This cover tops an indoor flying toy and protects its wall sensors. It has to take a crash upside down.

Datum: centre of the seat, Z up, mm; the flat foam seat is 31 across. Height is limited to 14.4 above the seat. Inside lies a sensor board, 24.6 across, with its top at Z 4.2; the cover must keep it from lifting off its pins.

Four infrared emitters look out along ±X and ±Y at Z 7.4, from holders that end at radius 7.6. Black rubber tubes, 3.8 outside, lead their light from there to the open air, and this part grips them. Two receivers at 135 and 315 degrees, at Z 5.7, must see 940 nm light through the wall. Coloured lamps on the board should show too.

Hooks on the base below hold the cover at ±X and ±Y: undersides at Z 1.3, radius 14.65, about 4.1 wide. We need 100,000 a year.

The wall must pass infrared and lamp light yet survive a crash, which points to polycarbonate. Smoked, it hides the board. It is injection moulded in a polished tool with a 1.1 mm wall.

The shape is a spherical cap, 31 mm wide and 14.4 mm high, which sheds knocks. Four tubes, 5.7 mm outside, run level from the wall to radius 15. Their bore is 3.6 mm at the mouth and slightly less inside, so the 3.8 mm rubber tubes are squeezed and stay in without glue. A small lead-in helps them start.

Below each tube a window, 5 mm wide and 1.7 mm high from Z 1.3, takes a hook. Tube and window lie on the same side, so one slide forms both, four in all. Four ribs on the diagonals end 0.25 mm above the board. They keep it on its pins, and the gap lets the dome click fully home.

The part in FreeCAD (millimetres):

```python
"""Dome."""

import math

import FreeCAD as App
import Part
from FreeCAD import Vector

HEIGHT = 55
DOME_Z = 40.6  # the dome's seat above the floor: the datum of the dome and its base
WALL = 1
LEAD_IN = 0.3
DRAFT = 1
SEAT_DRAFT = 0.5
PLAY = 0.25  # a side, between mouldings that move
FIT = 0.1  # a side, between mouldings that locate each other
DOME_D, DOME_WALL = 31, 1.1
TUBE_D, TUBE_BORE, TUBE_Z, TUBE_END = 5.7, 3.6, 7.4, 15
CATCH_WINDOW_W, CATCH_WINDOW_Z, CATCH_WINDOW_H = 5, 1.3, 1.7
DOME_RIB_R = 11.2  # four ribs keep the dome board on its pins, and leave the dome room to click home
DOME_BOARD_T = 0.6
DOME_BOARD_Z = 3.6
DOME_H = HEIGHT - DOME_Z
DOME_R = ((DOME_D / 2) ** 2 + DOME_H**2) / (2 * DOME_H)
QUARTERS = [90 * k for k in range(4)]  # right, rear, left, front
X, Z = Vector(1, 0, 0), Vector(0, 0, 1)


def lean(height, angle=DRAFT):
    """How far a drafted wall leans over that height."""
    return height * math.tan(math.radians(angle))


def dome_cap(inset):
    """The dome's sphere above its seat; inset gives the room inside it."""
    radius, centre = DOME_R - inset, DOME_H - DOME_R
    seat = math.degrees(math.asin(-centre / radius))
    cap = Part.makeSphere(radius, Vector(0, 0, centre), Z, seat, 90, 360)
    return cap.rotated(Vector(), Z, 25)


def around(shape, start=0):
    """The shape in each quarter, turned on by the start angle."""
    return [shape.rotated(Vector(), Z, start + quarter) for quarter in QUARTERS]


def rib_outline(z, grow):
    """A rib's rectangle at height z, grown on every side."""
    x0, x1 = DOME_RIB_R - grow, DOME_R + grow
    y = WALL / 2 + grow
    return Part.makePolygon(
        [Vector(x0, -y, z), Vector(x1, -y, z), Vector(x1, y, z), Vector(x0, y, z), Vector(x0, -y, z)]
    )


tube = TUBE_END / 2
tube_start = Vector(tube, 0, TUBE_Z)
outer_tube = Part.makeCone(TUBE_D / 2 + lean(tube), TUBE_D / 2, tube, tube_start, X)
dome = dome_cap(0).multiFuse(around(outer_tube)).removeSplitter()

rib_z = DOME_BOARD_Z + DOME_BOARD_T + PLAY
rib_h = DOME_H / 2
rib = Part.makeLoft([rib_outline(rib_z, 0), rib_outline(rib_z + rib_h, lean(rib_h))], True, True)
room = dome_cap(DOME_WALL).cut(around(rib, 45))
dome = dome.cut(room)

bore = Part.makeCone(TUBE_BORE / 2 - lean(tube, SEAT_DRAFT), TUBE_BORE / 2, tube, tube_start, X)
lead_in = Part.makeCone(
    TUBE_BORE / 2 - FIT,
    TUBE_BORE / 2 + LEAD_IN,
    LEAD_IN + FIT,
    Vector(TUBE_END - LEAD_IN - FIT, 0, TUBE_Z),
    X,
)
dome = dome.cut(around(bore)).cut(around(lead_in))

catch_window = Part.makeBox(
    6 * DOME_WALL,
    CATCH_WINDOW_W,
    CATCH_WINDOW_H,
    Vector(DOME_R - 3 * DOME_WALL, -CATCH_WINDOW_W / 2, CATCH_WINDOW_Z),
)
dome = dome.cut(around(catch_window))

result = dome.removeSplitter()
Part.show(result)
```
